- Tells two slot sensors where a robot arm's reach axis stands. One must switch at 0°, so the controller knows which way home lies. The other must switch at 71.5° either way, just past the ±70° working range.
- It rides on a 96 mm hub. Heights are from the hub's top face, angles from the flag's middle line at zero reach.
- The hub has two M3 threads on a 90 mm circle, at ±55°.
- A shaft coupling, 82 mm across, stands on the hub's middle.
- The sensors stand still, with their beams at radius 66.5 mm: the limit sensor at 0°, the home sensor at +71.5°. Their slots open toward the axis, end at radius 73 mm, and run from 1.75 mm below the hub's top face to 3.25 mm above it.
- Stop posts at radius 66 mm end 2 mm below that face.
- Up to 240°/s, in room air, with no outside load.
- 150 a year.

One flag can serve both sensors if its length is the limit and its edge is home.

- **143° arc.** That is 2 × 71.5°. The limit sensor at the middle stays dark until either end of the flag leaves it. At zero reach one edge lies in the home beam, which is dark on one side of home and light on the other.
- **71 mm outer radius.** The flag covers the beam by 4.5 mm and stays 2 mm short of the slot's end.
- **1.5 mm sheet, flat on the hub.** It runs in the middle of the 5 mm slot with 1.75 mm on each side, and passes 2 mm over the stop posts. No bend is needed, so no bending error reaches the slot.
- **82.5 mm inner diameter.** It lies just outside the 82 mm coupling and leaves 2 mm of metal inside the 3.4 mm screw holes.
- **Laser-cut 304, tumbled and passivated.** The outline is the whole part, and the sheet needs no paint that could flake in the slot.

The model, in build123d:

```python
"""Reach flag. Its edge is home; it leaves the limit sensor just past either end of the range."""

import math
from collections import namedtuple
from build123d import *

CLEAR = {2.5: 2.9, 3: 3.4, 4: 4.5, 5: 5.5, 6: 6.6, 8: 9}
LEAD = 0.5  # added to the coupling's diameter, so that the flag clears it
Reducer = namedtuple("Reducer", "od flange pcd m body depth out length bore shaft out_d out_pcd out_n in_d in_pcd")
REACH_REDUCER = Reducer(95, 8, 84, 3, 74, 25.5, 19, 51.5, 21, 26, 62, 46, 8, 34, 27.5)  # hollow strain wave unit, size 20
TURRET_Z = 326
HUB_Z = TURRET_Z + REACH_REDUCER.out
HUB_H = 24
Coupling = namedtuple("Coupling", "pcd z")  # z: the face on which it stands
OUTER_COUPLING = Coupling(68, HUB_Z + HUB_H)
COUPLING_RING_W = 14
SHAFT_HUB_D = OUTER_COUPLING.pcd + COUPLING_RING_W
REACH_LIMIT = 71.5
FLAG_T = 1.5
FLAG_R = 71
REACH_FLAG_PCD = 90
FLAG_SCREW_STEP = 55
DOWN = (Align.CENTER, Align.CENTER, Align.MAX)


def polar(r, angle, x=0):
    return x + r * math.cos(math.radians(angle)), r * math.sin(math.radians(angle))


def above(points, z):
    """Places on a face that looks up."""
    return [Pos(x, y, z) for x, y in points]


def flag_holes(pcd, angle=0):
    return [polar(pcd / 2, angle + k * FLAG_SCREW_STEP) for k in (-1, 0, 1)]


def drill(d, depth):
    Cylinder(d / 2, depth, align=DOWN, mode=Mode.SUBTRACT)


def sector(r, half_angle):
    with BuildSketch() as outline:
        with BuildLine():
            rim = CenterArc((0, 0), r, -half_angle, 2 * half_angle)
            Polyline(rim @ 1, (0, 0), rim @ 0)
        make_face()
    return outline.sketch


half_angle = REACH_LIMIT
bore = SHAFT_HUB_D
holes = flag_holes(REACH_FLAG_PCD)[::2]

with BuildPart() as part:
    extrude(sector(FLAG_R, half_angle), FLAG_T)
    Hole((bore + LEAD) / 2)
    with Locations(above(holes, FLAG_T)):
        drill(CLEAR[3], FLAG_T)

result = part.part
```
